The base of a prosthetic hand's palm, which also houses the thumb's swing drive. Datum: wrist axis and underside; y points to the back of the hand.

- Below: M2.5 screws at (±6.9, ±11.7), 2 mm pins at (±13.5, -4), cable sleeve of 4.2 mm at (0, -4.6).
- On top, 6 mm up: the palm frame, with M3 screws at (±12, 13.3) and (1, -12.3), pins at (±3.3, 13.3).
- Thumb axis: crosses the top at (17, -9), leaning 10° toward +y. Bush 6 mm, its flange seated 1.1 mm below the crossing; above it a 15 mm collar from 1 mm up, and a 19 mm worm wheel.
- Worm: axis along x at y 4.2, height 7.3; 9.4 × 7.5 mm, centred on x = 17. A 1 mm drive pin crosses it at x = 19.7. A 4.5 mm bush lies on its left, an M11 thrust plug enters at x = 25. An M6 gearhead nose enters at x = 0; the gearhead, 10 mm round and 10 mm long, lies left of that, and then its box, 10.8 mm wide.
- Covers: screws at (7, -17.3) and, from the back, (0, 19.4), height 3. A cover's peg, 1.5 mm thick and 1.8 mm long, enters the top at (25, -17.2).

Loads: 883 N upward, worm thrust 140 N. Yearly need: 250.

Worm and wheel mesh properly only if their bearings keep their places, so the worm's housing and the wheel's bush seat are cut in one block with the plate. It is milled from 7075 aluminium, 6 mm thick where the screws sit.

The bush's seat and the wheel's pocket follow the leaning axis, so the block is tilted on an angle plate for them. The pocket clears the wheel's teeth by 0.3 mm.

The worm's line is bored from both ends. The gearhead's M6 thread and the 4.5 mm bush seat come from the left. From the right come a 10 mm room for the worm and the M11 thread for the plug, so the worm goes in endways. The housing is 12.5 mm wide, which leaves only 0.75 mm of wall beside the M11 thread. On the wheel's side the pocket cuts through that wall, and only the thread's outer 1.5 mm, from x = 23.5 to 25, runs full circle: three turns, which carry the 140 N with ease.

A trough with 0.1 mm of play on each side takes the gearbox, over a floor of 1.8 mm. Its two upright corners at x = 0 have a radius of 1.65 mm, which a 3 mm cutter can mill from above. That radius alone would keep the 10 mm gearhead 0.3 mm off its face, so a 10.5 mm spot face is cut at x = 0, from the left on the worm's axis. It clears the gearhead by 0.25 mm all round and stays as far above the trough's floor, which an 11 mm cutter would scrape. A notch in the edge lets a blade prise off the cover.

The part in build123d (millimetres):

```python
"""Platform. Its underside lies at z = 42.5, and the wrist's axis is x = y = 0."""

from collections import namedtuple
from math import acos, cos, radians, sin, tan
from build123d import *

X, Y, Z = Vector(1, 0, 0), Vector(0, 1, 0), Vector(0, 0, 1)
SIDES = (1, -1)
PITCH = {1.6: 0.35, 2: 0.4, 2.5: 0.45, 3: 0.5, 4: 0.7, 5: 0.8, 6: 0.5, 11: 0.5, 16: 1.5}  # M6, on the motors, M11 and M16 are fine threads
SINK = 2.26  # countersink over screw diameter
LOCATOR_D = 2
LOCATOR_SLIP = 2.1
WIRE_Y = -4.6
SLEEVE_D = 4.2
PLATE_PINS = [(s * 13.5, -4) for s in SIDES]
ROCKER_SCREWS = [(i * 6.9, j * 11.7) for i in SIDES for j in SIDES]
PLATFORM_Z = 42.5
DECK = 48.5
LOBE_X0, LOBE_X1, LOBE_Y, LOBE_R = 4, 30, -22.5, 13
FRAME_SCREWS, FRAME_PINS = [(-12, 13.3), (12, 13.3), (1, -12.3)], [(s * 3.3, 13.3) for s in SIDES]
HEEL_SCREW = (0, 19.4, 45.5)
NOSE_D = 6
MODULE = 0.7
WHEEL_TEETH = 25
HELIX = 5
WORM_PITCH_D = 8
WHEEL_R = MODULE * WHEEL_TEETH / cos(radians(HELIX)) / 2
WORM_Z = -round(WHEEL_R + WORM_PITCH_D / 2, 1)
BUSH_D = 4.5
SUPPORT_Y = 4.3
WORM_PIN_Z = 2.7
ROTATOR_AT = (17, -9, DECK)
LEAN = 10
SPOT_Z = -1.1
RWHEEL_Z = 2.05
RWHEEL_W = 3
COLLAR_T = 1.05
HOUSING_X = (0, 25)
HOUSING_HALF = 6.25
WORM_BORE = 10
PLUG_D, PLUG_BOSS = 11, (18, 6.3)
CASE_HALF = 5.4
CAP_SCREW = (7, -17.3)
CAP_PEG = (25, -17.2)
ROTATOR = Pos(ROTATOR_AT) * Rot(-LEAN, 0, 0)
SWING_WORM = ROTATOR * Plane((0, -WORM_Z, RWHEEL_Z + RWHEEL_W / 2), -Y, X).location
DRIVE_Y, DRIVE_Z = SWING_WORM.position.Y, SWING_WORM.position.Z


def spot(frame, *p):
    return (frame * Pos(*p)).position


def way(frame, *v):
    return spot(frame, *v) - frame.position


def facing(at, direction):
    """A place whose z points that way."""
    return Plane(at, z_dir=direction).location


def outline(corners):
    """A face through corners (x, y), or (x, y, radius) where they are rounded."""
    ends = []
    for before, here, after in zip([corners[-1], *corners], corners, [*corners[1:], corners[0]]):
        p = Vector(here[:2])
        if len(here) == 2:
            ends.append([p])
            continue
        a, b = (Vector(before[:2]) - p).normalized(), (Vector(after[:2]) - p).normalized()
        half = acos(a.dot(b)) / 2
        ends.append([p + a * (here[2] / tan(half)), p + (a + b).normalized() * (here[2] / sin(half) - here[2]), p + b * (here[2] / tan(half))])
    edges = []
    for here, after in zip(ends, [*ends[1:], ends[0]]):
        edges += [Edge.make_three_point_arc(*here)] if len(here) == 3 else []
        edges += [Edge.make_line(here[-1], after[0])] if (here[-1] - after[0]).length > 1e-5 else []
    return Face(Wire(edges))


def rect(x0, x1, y0, y1, *radius):
    return outline([(x0, y0, *radius), (x1, y0, *radius), (x1, y1, *radius), (x0, y1, *radius)])


def disc(r, x=0, y=0):
    return Face(Wire.make_circle(r, Plane((x, y, 0))))


def mirrored(right):
    """The corners of a right half, followed by those of the left."""
    return [*right, *((-c[0], *c[1:]) for c in reversed(right) if c[0])]


def along_x(face, x0, x1, mode=Mode.ADD):
    extrude(Plane.YZ.offset(x0) * face, x1 - x0, dir=X, mode=mode)


def along_z(face, z0, z1, mode=Mode.ADD):
    extrude(Plane.XY.offset(z0) * face, z1 - z0, dir=Z, mode=mode)


CUT = Mode.SUBTRACT
Bore = namedtuple("Bore", "at way d depth kind mouth blind", defaults=("drill", 0, False))


def drill_depth(hole):
    return hole.depth + (2 * PITCH[hole.d] if hole.kind == "tap" and hole.blind else 0)


def bore(holes):
    for h in holes:
        r, core = h.d / 2, (h.d - PITCH[h.d]) / 2 if h.kind == "tap" else h.d / 2
        mouth = [(h.mouth / 2, 0), (r, h.mouth / 2 - r)] if h.mouth else [(r, 0)]
        below = [(core, h.depth), (core, drill_depth(h))] if h.kind == "tap" and h.blind else []
        end = drill_depth(h) + 0.6 * core * h.blind
        section = facing(h.at, h.way) * (Plane.XZ * outline([(0, 0), *mouth, (r, h.depth), *below, (0, end)]))
        revolve(section, Axis(h.at, h.way), mode=CUT)


def locator_hole(at, direction, depth, tight=False, blind=False):
    d = LOCATOR_D if tight else LOCATOR_SLIP
    return Bore(at, direction, d, depth, "drill", d + 0.4, blind)


CAP_ACCESS = 4.1  # lets the rotator cover's screw out
DECK_T, HOUSING_TOP, HOUSING_BEVEL = DECK - PLATFORM_Z, DRIVE_Z + 5.65, 9.3  # the bevel: width and height from the axis, added
WORM_FLOOR = ROTATOR_AT[0] - SUPPORT_Y
PLATFORM_HOLES = [
    *(Bore((*p, PLATFORM_Z), Z, 2.5, DECK_T, "tap", 2.8) for p in ROCKER_SCREWS),
    *(Bore((*p, PLATFORM_Z), Z, 3.2, DECK_T, mouth=3 * SINK) for p in FRAME_SCREWS),
    Bore((0, WIRE_Y, PLATFORM_Z), Z, SLEEVE_D, DECK_T, mouth=SLEEVE_D + 0.5),
    *(locator_hole((*p, PLATFORM_Z), Z, 2.2, blind=True) for p in PLATE_PINS), *(locator_hole((*p, DECK), -Z, 3, True, True) for p in FRAME_PINS),
    Bore((*CAP_SCREW, PLATFORM_Z), Z, CAP_ACCESS, 2.5, "flat"), Bore((*CAP_SCREW, PLATFORM_Z + 2.5), Z, 2.2, DECK_T - 2.5), Bore((*CAP_PEG, DECK), -Z, 1.7, 2.5, blind=True),
    Bore(spot(ROTATOR, 0, 0, SPOT_Z), way(ROTATOR, 0, 0, -1), 6, 5.6, "ream", 6.4),
    # The gearhead's thread and the bush's seat are cut in line; then the worm's room with the plug's thread, and a hole to punch the drive pin out
    Bore((HOUSING_X[0], DRIVE_Y, DRIVE_Z), X, BUSH_D, WORM_FLOOR, "ream"), Bore((HOUSING_X[0], DRIVE_Y, DRIVE_Z), X, NOSE_D, 7, "tap", 6.3, True),
    Bore((HOUSING_X[1], DRIVE_Y, DRIVE_Z), -X, WORM_BORE, HOUSING_X[1] - WORM_FLOOR, "flat"), Bore((HOUSING_X[1], DRIVE_Y, DRIVE_Z), -X, PLUG_D, 4.6, "tap", blind=True),
    Bore((ROTATOR_AT[0] + WORM_PIN_Z, DRIVE_Y + HOUSING_HALF, DRIVE_Z), -Y, 1.1, 1.6),
    Bore(HEEL_SCREW, -Y, 2.5, 6, "tap", 2.8, True)]

back = DRIVE_Y + HOUSING_HALF
with BuildPart() as platform:
    along_z(outline([(LOBE_X0, -19.2), (LOBE_X0, LOBE_Y, 0.8), (LOBE_X1, LOBE_Y, LOBE_R), (LOBE_X1, -4, 6), (HOUSING_X[1], DRIVE_Y - HOUSING_HALF), (HOUSING_X[1], back),
                     (20, back), (14, HEEL_SCREW[1], 12), (-20.7, HEEL_SCREW[1], 16), (-20.7, -19.2, 19)]), PLATFORM_Z, DECK)
    along_z(rect(0, LOBE_X0 + 1.8, LOBE_Y - 5, LOBE_Y + 1.2, 1.65), DECK - 2, DECK, CUT)  # a notch for prising the rotator's cover off
    # Worm housing, and the trough in which gearhead and transfer case lie
    for x, top in ((HOUSING_X[0], HOUSING_TOP - DRIVE_Z), PLUG_BOSS):
        along_x(Pos(DRIVE_Y, DRIVE_Z) * outline(mirrored([(HOUSING_HALF, DECK - DRIVE_Z), (HOUSING_HALF, HOUSING_BEVEL - HOUSING_HALF), (HOUSING_BEVEL - top, top)])), x, HOUSING_X[1])
    along_z(rect(-25, HOUSING_X[0], DRIVE_Y - CASE_HALF - 0.1, DRIVE_Y + CASE_HALF + 0.1, 1.65), DRIVE_Z - CASE_HALF - 0.1, DECK, CUT)
    along_x(disc(5.25, DRIVE_Y, DRIVE_Z), HOUSING_X[0] - 2, HOUSING_X[0], CUT)  # a spot face, so that the trough's round corners don't hold the gearhead off
    for r, z in ((6, SPOT_Z), (WHEEL_R + MODULE + 0.3, RWHEEL_Z - COLLAR_T - 0.3)):
        extrude(ROTATOR * Pos(0, 0, z) * disc(r), 12, mode=CUT)
    bore(PLATFORM_HOLES)

result = platform.part
```
